Job: close the underside of a small aircraft's body and cool its radio. Datum: the floor midway between the motors; x aft, z up.

The pan runs from x -45 to the battery bay at 38.8, up to the shell's edge at z 34.5. Beside the 48 mm wide battery it continues to about x 65, below z 12. At x -38, -2 and 34 its skin meets half widths of 33.9, 33 and 32.1, with the bottom at z 25, 13.5 and 4.

Frame bosses with M2 threads end at z 26, at (-12, ±22.5) and (28, ±22.5). The frame's lower plate fills x -62 to -20, y ±28, z 32.5 to 34.5, so the pan's front wall must be notched for it. The radio's 5 W fins fill x 0.5 to 25.5, y ±15, z 16 to 24. A 30 × 30 × 6 mm blower has its underside centred at (-18.3, 0, 21.2), sloping 18° down aft. It has a 19 mm inlet below, two M2 threads at (∓12, ±12) from its centre, and blows 0.35 L/s aft.

Outside air reaches 45 °C, with splashes. The only load is the blower's 6 g. Make 400 yearly.

With almost no load, the work here is guiding air. PA12 powder printing lets the skin, the blower's seat and the air duct be one piece.

The skin is 1.6 mm thick. Five 2.6 mm slots under the blower's inlet admit outside air. The blower lies on a 2 mm seat parallel to the sloping skin. From there a trough with 1.2 mm walls leads aft. It clears the fins by 0.4 mm at the sides and below, so nearly all the air goes between them. At 0.35 L/s, 5 W warms the air by about 13 K.

Behind the fins the air turns down and leaves by four slots, each 2 × 30 mm. They also drain the hull.

Four columns, 7.6 mm across, rise to the frame's bosses. Their 4.8 mm wells let short M2 screws clamp 2 mm of nylon at the top. The pan's aft end forks round the battery with 0.6 mm on each side.

The model, in CadQuery:

```python
"""Belly pan."""

import cadquery as cq

WALL = 1.6  # printed shells
SEAM = 0.2
CLEAR = 2.4  # clearance hole for an M2 screw
WELL = 4.8  # room for its head
ARM_Z = 34.5
PLATE_HALF = 28
PLATE_T = 2
CROWN = 1.5
SHOULDER_R = 7
BILGE_R = 8
SKIRT_Z = 12
HULL_ROWS = [(-74, 34.5, 36, 92.8), (-38, 33.9, 25, 93.2), (-2, 33, 13.5, 93), (34, 32.1, 4, 91.8), (70, 31.3, 2.5, 89), (106, 30.8, 2.5, 84.8), (141, 30.4, 2.5, 79.5)]  # x, half width, bottom, top
BAY_X = 38.8
BELLY_X = -45
SKIRT_EDGE = [(59, 0), (70, 20)]
RADIO_X = 13
RADIO_Z = 34
RADIO_H, RADIO_SINK = 10, (25, 30, 8)
BLOWER_AT, BLOWER_SLOPE, BLOWER_SIZE, BLOWER_T, BLOWER_EYE, BLOWER_HOLES = (-18.3, 0, 21.2), 18, 30, 6, 19, [(-12, 12), (12, -12)]  # lies on the belly's slope and blows aft
BLOWER_SEAT_T, DUCT_T, DUCT_PLAY, INLET_SLOTS, INLET_W, INLET_PITCH, OUTLET_X = 2, 1.2, 0.4, 5, 2.6, 3.9, (18, 23, 28, 33)
BATTERY_SIZE = (48, 68.6)

BLOWER = cq.Plane(cq.Location(BLOWER_AT, (0, 1, 0), BLOWER_SLOPE))
BELLY_SCREWS = [(-12, -22.5), (-12, 22.5), (28, -22.5), (28, 22.5)]
BELLY_SCREW_Z = 24
FAR = 200


def both(half):
    return (-half, half)


def block(xs, ys, zs):
    """A box between these limits."""
    return cq.Workplane("XY", origin=(xs[0], ys[0], zs[0])).box(
        xs[1] - xs[0], ys[1] - ys[0], zs[1] - zs[0], centered=False
    )


def pegs(plane, points, d, start, end):
    """A cylinder at each point, from one height over the plane to another."""
    return cq.Workplane(plane).workplane(offset=start).pushPoints(points).circle(d / 2).extrude(end - start)


def across(corners):
    """A side profile in (x, z), extruded over the full width."""
    return cq.Workplane("XZ").polyline(corners).close().extrude(FAR, both=True)


def blower_square(size, radius, height):
    """A rounded square on the blower's plane."""
    sketch = cq.Sketch().rect(size, size).vertices().fillet(radius)
    return cq.Workplane(BLOWER).placeSketch(sketch).extrude(height)


def hull_section(x, half, bottom, top, inset):
    half, bottom, top = half - inset, bottom + inset, top - inset
    section = (
        cq.Workplane("XY")
        .moveTo(-half, top - CROWN)
        .lineTo(-half, bottom)
        .lineTo(half, bottom)
        .lineTo(half, top - CROWN)
        .threePointArc((0, top), (-half, top - CROWN))
        .close()
    )
    for corners, radius in ((">Y", SHOULDER_R), ("<Y", BILGE_R)):
        wire = section.val().fillet2D(radius - inset, section.vertices(corners).vals())
        section = cq.Workplane(obj=wire)
    return section.val().moved(cq.Plane.named("YZ", (x, 0, 0)).location)


def hull(inset=0):
    """The body's skin, or the room that lies inset within it."""
    return cq.Workplane(obj=cq.Solid.makeLoft([hull_section(*row, inset) for row in HULL_ROWS]))


def radio_duct():
    """The blower's seat, and the trough that leads all its air through the radio's fins."""
    (length, width, height), base = RADIO_SINK, RADIO_Z - RADIO_H
    start, (front, back) = BLOWER_AT[0] + BLOWER_SIZE / 2 - 3, [RADIO_X + x for x in both(length / 2)]
    half, floor, top = width / 2 + DUCT_PLAY, base - height - DUCT_PLAY, base - DUCT_PLAY
    return (
        block((start, back), both(half), (floor - DUCT_T, floor))
        .union(block((start, back), (half, half + DUCT_T), (0, top)))
        .union(block((start, back), (-half - DUCT_T, -half), (0, top)))
        .union(block((start, front - DUCT_PLAY), both(half), (top - DUCT_T, top)))
        .union(blower_square(BLOWER_SIZE, 2, -BLOWER_SEAT_T))
        .cut(blower_square(BLOWER_SIZE + 2 * SEAM, 1, 2 * BLOWER_T))
        .intersect(hull(WALL / 2))
    )


room = (
    hull(WALL)
    .intersect(block((BELLY_X + WALL, BAY_X - 2 * WALL), both(FAR), (0, ARM_Z)))
    .cut(pegs("XY", BELLY_SCREWS, 7.6, BELLY_SCREW_Z - 30, BELLY_SCREW_Z + 2))
)

pan = (
    hull()
    .intersect(across([(BELLY_X, 0), (BELLY_X, ARM_Z - SEAM), (BAY_X, ARM_Z - SEAM), (BAY_X, SKIRT_Z - SEAM), (FAR, SKIRT_Z - SEAM), (FAR, 0)]))
    .cut(across([*SKIRT_EDGE, (FAR, SKIRT_EDGE[-1][1]), (FAR, 0)]))
    .cut(block((BAY_X, FAR), both(BATTERY_SIZE[0] / 2 + 0.6), (0, ARM_Z)))
    .cut(room)
    .cut(block((BELLY_X, BELLY_X + 3), both(PLATE_HALF + SEAM), (ARM_Z - PLATE_T - 0.1, ARM_Z)))
    .cut(pegs("XY", BELLY_SCREWS, CLEAR, BELLY_SCREW_Z - 1, BELLY_SCREW_Z + 2.5))
    .cut(pegs("XY", BELLY_SCREWS, WELL, BELLY_SCREW_Z - 30, BELLY_SCREW_Z))
)

# the radio's air leaves here, and the hull drains
outlets = cq.Workplane("XY").pushPoints([(x, 0) for x in OUTLET_X]).box(2, RADIO_SINK[1], 24)
pan = pan.cut(outlets).union(radio_duct())

# the blower's inlet
inlet = (
    cq.Workplane(BLOWER)
    .rarray(INLET_PITCH, 1, INLET_SLOTS, 1)
    .rect(INLET_W, BLOWER_SIZE)
    .extrude(-2 * BLOWER_SEAT_T)
    .intersect(cq.Workplane(BLOWER).circle(BLOWER_EYE / 2 + 1).extrude(-2 * BLOWER_SEAT_T))
)
pan = (
    pan.cut(inlet)
    .cut(pegs(BLOWER, BLOWER_HOLES, CLEAR, -BLOWER_SEAT_T - 1, 0.5))
    .cut(pegs(BLOWER, BLOWER_HOLES, WELL, -BLOWER_SEAT_T - 2, -BLOWER_SEAT_T))
)

result = pan
```
